In an injector torch, oxygen leaves a 0.7 mm jet, draws acetylene along and mixes with it. Your part is the mixing piece that joins the valve body to the tube leading to the flame.

Take the end face of the body's neck as zero, up into the body positive. The neck has an 11 mm bore, 12 mm deep, sealed by an 8.5 × 1.5 O-ring. The injector hangs into it: 5.2 mm across down to 6.5 mm, then tapering to 2.6 mm at its tip, 1.5 mm above zero. Acetylene enters at the bore's floor, beside the injector, and must flow round it to the jet.

A union nut on the neck, thread M16 × 1, pulls your part against the face; its lower hole is 12.8 mm. Below, a 10 mm brass tube is brazed in, its end 9 mm under zero. The joint is opened to clean the injector. Make 1,500 a year.

All its faces lie on one axis and the jet must point down the throat, so this is a turned piece. Brass C360 brazes well to the brass tube.

A 10.95 mm spigot rises 7.5 mm into the neck and leaves 4.5 mm above it, where the acetylene spreads. Its O-ring groove is 8.6 mm across and 2.1 wide, which squeezes the ring by 20%. The seal therefore needs no great torque from the nut.

The top is bored 6.5 mm, leaving a 0.65 mm gap round the injector for the fuel. The wall under the groove is then 1.05 mm, the thinnest place. The bore funnels into a 2.5 mm throat about 5 mm long, which opens to 4 mm toward the tube.

A collar 14.5 mm across and 2.5 thick is clamped between neck and nut. The 12.5 mm body below passes the nut's hole. Its socket is 10.1 mm across and 6 deep, which gives the braze a long, narrow gap.

CAD program (OpenSCAD, mm):

```openscad
// Mixer. The end face of the body's neck, the brief's zero, lies at z = -26 here; +z points up into the body.

$fn = 96;

eps = 0.01;

RUNNING = 0.05;
TUBE_SOCKET = 6;
MIXER_END = -41;
NECK_END = -26;
SOCKET_FLOOR = -14;
RING_SEAT = 1.2;
RING_GROOVE_W = 2.1;
PORT_D = 11;

MIX_TUBE_D = 10;
PORT_GROOVE_R = PORT_D / 2 - RING_SEAT;
MIXER_TOP = SOCKET_FLOOR - 4.5;
MIXER_COLLAR = NECK_END - 2.5;
MIXER_RING_Z = -22;

MIXER_D = 12.5;
COLLAR_D = 14.5;
PLUG_D = PORT_D - RUNNING;
edge = 0.4;
collar_edge = 0.2;


// A hole up from z = 0, with a drill point unless it is flat.
module drilled(d, depth, flat = false) {
    r = d / 2;
    point = flat ? 0 : r * tan(31);
    rotate_extrude()
        polygon([[0, -eps], [r, -eps], [r, depth], [0, depth + point]]);
}


module ring_groove(radius, z) {
    rotate_extrude()
        translate([radius, z - RING_GROOVE_W / 2])
            square([PORT_D / 2 + 1 - radius, RING_GROOVE_W]);
}


module turned_body() {
    rotate_extrude()
        polygon([
            [0, MIXER_END],
            [MIXER_D / 2 - edge, MIXER_END],
            [MIXER_D / 2, MIXER_END + edge],
            [MIXER_D / 2, MIXER_COLLAR],
            [COLLAR_D / 2 - collar_edge, MIXER_COLLAR],
            [COLLAR_D / 2, MIXER_COLLAR + collar_edge],
            [COLLAR_D / 2, NECK_END - collar_edge],
            [COLLAR_D / 2 - collar_edge, NECK_END],
            [PLUG_D / 2, NECK_END],
            [PLUG_D / 2, MIXER_TOP - edge],
            [PLUG_D / 2 - edge, MIXER_TOP],
            [0, MIXER_TOP]
        ]);
}


difference() {
    turned_body();
    ring_groove(PORT_GROOVE_R, MIXER_RING_Z);

    translate([0, 0, MIXER_TOP]) mirror([0, 0, 1]) {
        drilled(6.5, 5.5);
        drilled(2.5, 12.5);
    }
    translate([0, 0, MIXER_END]) {
        drilled(4, 10);
        drilled(MIX_TUBE_D + 0.1, TUBE_SOCKET, flat = true);
    }
}
```
